Two 6804 bearings (20 x 32 x 7 mm) carry each track shaft of a small robot. They sit in their housing, 15 mm apart, before the shaft is pressed through both inner rings. Without backing, the pressing force would go through the balls.

The part wanted stands between the inner rings and takes that force; allow 2 kN.

It has to suit:
- a shaft of 20.01 mm, which must slide through it;
- inner rings that are 23.8 mm across outside, next to seals that mustn't be touched;
- a spacer between the outer rings, 29.4 mm inside, which stands still while this part turns with the shaft.

Until the shaft arrives nothing else holds it, and it must not drop out of line. 300 a year.

The length is fixed at 15 mm, the same as the outer spacer, so both rings of each bearing are backed together. The rest is a plain turned sleeve of 6061.

Its bore is 20.2 mm, which lets the shaft through freely, with a 0.4 mm chamfer at each end to lead it in. The outside is 23.4 mm, just within the inner rings, so it can't rub on the seals. The end faces left by the chamfers measure about 84 mm², and 2 kN makes 24 MPa, which is little for this alloy.

The sleeve only hands the force on to the second inner ring, which the housing doesn't back. While the shaft is pressed in, that ring must rest on a steel tube that the shaft can enter and that touches neither the seals nor the outer ring. Otherwise the force goes through the second bearing's balls.

A loose sleeve would sink to the bottom of the housing and block the shaft. A rib in the middle, 3 mm wide and 28.8 mm across, prevents that: it rests inside the outer spacer and can drop only 0.3 mm. Once the shaft centres the sleeve, the rib runs clear.

The model, in build123d:

```python
"""Inner spacer. Backs the first inner ring while the drive shaft is pressed in; with the second one resting on a press tool, no force goes through the balls."""

import math
from build123d import *

LEAD_IN = 0.4
B6804 = (20, 32, 7)
SPACER_L = 15


def outline(points, plane=Plane.XY, radius=0):
    with BuildSketch(plane) as sketch:
        Polygon(*counterclockwise(points), align=None)
        if radius:
            fillet(sketch.vertices(), radius)
    return sketch.sketch


def counterclockwise(points):
    points = list(points)
    area = sum(a[0] * b[1] - a[1] * b[0] for a, b in zip(points, points[1:] + points[:1]))
    return points if area > 0 else points[::-1]


def half_section(steps):
    """The corners (r, z) of a turned piece, from its steps (diameter, z, chamfer)."""
    points, plain = [], [(s[0] / 2, s[1]) for s in steps]
    for k, (step, here) in enumerate(zip(steps, plain)):
        if len(step) < 3:
            points.append(here)
            continue
        for other in (plain[k - 1], plain[(k + 1) % len(plain)]):
            share = step[2] / math.dist(here, other)
            points.append(tuple(u + (v - u) * share for u, v in zip(here, other)))
    return points


def turn(steps, mode=Mode.ADD):
    revolve(outline(half_section(steps), Plane.XZ), Axis.Z, mode=mode)


INNER_BORE, INNER_D, INNER_RIB = B6804[0] + 0.2, 23.4, (28.8, 6, 9)  # the rib centres it in the outer spacer until the shaft comes
INNER_SPACER = [(INNER_BORE, 0, LEAD_IN), (INNER_D, 0), (INNER_D, INNER_RIB[1]), INNER_RIB[:2], INNER_RIB[::2], (INNER_D, INNER_RIB[2]), (INNER_D, SPACER_L), (INNER_BORE, SPACER_L, LEAD_IN)]
steps = INNER_SPACER

with BuildPart() as piece:
    turn(steps)

result = piece.part
```
